- Purpose: in a cable-driven ankle exoskeleton, it carries the rope's pull from behind the heel to the two ankle joints.
- Datum: midway between the joints, at the height of their undersides; x forward, y across, z up.
- Ankle joints: flat undersides at z = 0, 16 mm wide, centred on y = ±60, from x = −25 to 29. Each has M5 threads 7.2 mm deep at x = −16 and 12. The part also locates them.
- Rope eye: turns about an axis along y at x = −110, z = −6. Its two ball bearings have 17 mm bores and must thread on from one end of the part. Split shells fill the space inside the bores.
- A 20 mm strap, 1 mm thick, folds over each inner edge at x = −2. Its ends lie on top of the part, squeezed into recesses 0.7 mm deep in the joints' undersides.
- The shoe's heel reaches back to about x = −85.
- Upward pull at the eye: 830 N peak, 1,000 N in a fault.
- Worn on the foot, so mass counts. Quantity: 12 a year.

The pull lies 94 mm behind the nearest screws, so bending governs, and the part must also be light. I choose a U routed from 12 mm woven carbon-epoxy plate.

The bearings limit the section. The arms are 14 × 12 mm with 3 mm edge radii, which measures 16 mm across the corners and passes a 17 mm bore. Under the eye the width drops to 12 mm, which leaves room for the shells.

The arms are widest where the screw holes weaken them. With a 5.2 mm hole the section modulus is about 175 mm³. A fault gives 500 N × 94 mm / 175 mm³ = 270 MPa, against about 600 MPa for the plate. The close holes also locate the ankle joints.

Large radii lead the arms inward behind the heel, so the eye's bearings can follow the curve. The 3 mm edge radii also spare the strap a sharp fold.

The part in build123d (millimetres):

```python
"""Heel bracket. The origin lies at the plate's mid-thickness, 6 mm below the brief's datum."""

from build123d import *

EYE_X = -110
SIDE_Y = 60  # the middle of each ankle joint
LATERAL, MEDIAL = SIDES = (-1, 1)
HEEL_SCREW_X, HEEL_HOLE = (-16, 12), 5.2  # close holes, which locate the ankle joints
BRACKET_WIDTH, BRACKET_NECK, BRACKET_T, BRACKET_EDGE = 14, 12, 12, 3
BRACKET_END, BRACKET_KNEE = 17, -48
BRACKET_OUTER = [(BRACKET_END, SIDE_Y + BRACKET_WIDTH / 2, 0), (BRACKET_KNEE - 1, SIDE_Y + BRACKET_WIDTH / 2, 97), (EYE_X - BRACKET_NECK / 2, 48.5, 36)]
BRACKET_INNER = [(BRACKET_END, SIDE_Y - BRACKET_WIDTH / 2, 0), (BRACKET_KNEE + 1, SIDE_Y - BRACKET_WIDTH / 2, 83), (EYE_X + BRACKET_NECK / 2, 39.5, 24)]


def outline(corners):
    """A face from corners (x, y, radius)."""
    with BuildSketch() as sketch:
        with BuildLine():
            FilletPolyline([c[:2] for c in corners], radius=[c[2] for c in corners], close=True)
        make_face()
    face = sketch.face()
    return face if face.normal_at().Z > 0 else -face


def bracket_plan():
    outer, inner = (edge + [(x, -y, r) for x, y, r in reversed(edge)] for edge in (BRACKET_OUTER, BRACKET_INNER))
    return outline(outer + inner[::-1])


with BuildPart() as bracket:
    extrude(bracket_plan(), BRACKET_T / 2, both=True)
    fillet([e for e in bracket.edges().filter_by(Plane.XY) if e.center().X < BRACKET_END - 1], BRACKET_EDGE)
    with Locations([(x, side * SIDE_Y) for x in HEEL_SCREW_X for side in SIDES]):
        Hole(HEEL_HOLE / 2)

result = bracket.part
```
